Hub of the lower of two coaxial, counter-turning toy rotors. It joins mast, blade holder and stabilizer bar. Datum: rotor plane on the mast's axis, x along the bar.

- Mast: knurled steel tube, 2.4 ±0.014 mm, from below, ending at z 3.75. Torque up to 8.2 N mm.
- Inner shaft: 1.2 mm, turns the opposite way inside the tube, goes on upward and needs its upper bearing here.
- Blade holder: rocks on an axis in the rotor plane, 27° clockwise of x seen from above. Its 1.95 mm seats run from 4.3 to 6.4 mm each side and are closed by a cap.
- Bar: rocks about y at z 8.8, in two 1.15 mm snap-on seats, from 1.9 to 3.1 mm each side. Its window is 4.36 mm along x and 3 mm high, and must stop on the hub at 14°.
- A sleeve on the inner shaft starts at z 12.9.
- 300,000 a year.

Two crossed pivots, a press fit and a bearing in one small piece call for a moulding. Nylon is tough enough for the knocks and runs on steel.

The body is 3.5 mm across, which is what the bar's window meets at 14°. It ends at z 12.4, 0.5 mm below the sleeve.

The bore is stepped. A 2.32 mm seat grips the knurled tube by 0.08 mm, and its shoulder at z 3.75 is the stop for pressing. Above a tapered relief, the top 2.5 mm is bored 1.3 mm as the inner shaft's bearing.

The holder's trunnions are 1.8 mm thick and 12.6 mm over their ends. They lie askew to the mould's pull along y, so they get ball ends, which also centre the holder, and a pad at the root so that they draw. The bar's 1 mm trunnions lie along the pull. One slide forms the whole bore.

The part in build123d (millimetres):

```python
"""Lower hub. x lies along the bar."""

import math
from build123d import *

LOWER, UPPER = 1, -1  # hand of a rotor: seen from above, the lower one turns anticlockwise
ABOVE = (Align.CENTER, Align.CENTER, Align.MIN)
KNURL_PRESS = 0.08  # by which the tube's knurl bites into its seat
PLAY = 0.1
LEAD_IN = 0.2
TUBE_D = 2.4
TUBE_LONG = 47
SHAFT_D = 1.2
ROTOR_Z = {LOWER: 66.4, UPPER: 99.3}
RISE = 8.8  # of the bar above its rotor
PHASE = 27  # by which the bar leads the holder
HUB_D = {LOWER: 3.5, UPPER: 3.3}
HUB_FOOT = {LOWER: -4.9, UPPER: -5.3}
LOWER_HUB_TOP, HUB_BEARING, HUB_RELIEF_D = 12.4, 2.5, 1.7
TRUNNION_D, TRUNNION_END, TRUNNION_PAD = 1.8, 6.3, 1.8  # TRUNNION_PAD: from the mast to the face that they stand on
BAR_PIVOT_D = 1
BAR_PIVOT_END = 2.8
GEAR_FLOOR = 0.6
PLATE_Z = 26
GEAR_ROOM = 7


def sin(angle):
    return math.sin(math.radians(angle))


def cos(angle):
    return math.cos(math.radians(angle))


def polar(r, angle):
    return Vector(r * cos(angle), r * sin(angle))


TRAIN_Z = PLATE_Z - GEAR_ROOM / 2
TUBE_FOOT = TRAIN_Z + PLAY / 2 + GEAR_FLOOR


def trunnions(hand):
    """The hub's two arms, on which the holder rocks. They lie askew to the mould's pull along y: ball ends, which centre the holder, and a pad at their root let them draw."""
    with BuildPart() as arms:
        with BuildSketch():
            SlotOverall(2 * TRUNNION_END, TRUNNION_D, rotation=-hand * PHASE)
            split(bisect_by=Plane.XZ.rotated((0, 0, -hand * PHASE)))
        revolve(axis=Axis((0, 0, 0), polar(1, -hand * PHASE)))
        Box(2 * TRUNNION_PAD, 2 * TRUNNION_PAD * sin(PHASE) / cos(PHASE), TRUNNION_D + PLAY)
    return arms.part


def lower_hub_bore():
    """The tube's seat and shoulder, a relief, and the upper bearing of the inner shaft."""
    foot, seat, bearing_foot = HUB_FOOT[LOWER], TUBE_FOOT + TUBE_LONG - ROTOR_Z[LOWER], LOWER_HUB_TOP - HUB_BEARING
    seat_r, run_r = (TUBE_D - KNURL_PRESS) / 2, (SHAFT_D + PLAY) / 2
    with BuildPart() as bore:
        with BuildSketch(Plane.XZ):
            Polygon((0, foot), (seat_r + LEAD_IN, foot), (seat_r, foot + 2 * LEAD_IN), (seat_r, seat), (HUB_RELIEF_D / 2, seat), (run_r, bearing_foot), (run_r, LOWER_HUB_TOP), (0, LOWER_HUB_TOP), align=None)
        revolve(axis=Axis.Z)
    return bore.part


foot = HUB_FOOT[LOWER]
with BuildPart() as hub:
    with Locations((0, 0, foot)):
        Cylinder(HUB_D[LOWER] / 2, LOWER_HUB_TOP - foot, align=ABOVE)
    add(trunnions(LOWER))
    with Locations((0, 0, RISE)):
        Cylinder(BAR_PIVOT_D / 2, 2 * BAR_PIVOT_END, rotation=(90, 0, 0))
    add(lower_hub_bore(), mode=Mode.SUBTRACT)

result = hub.part
```
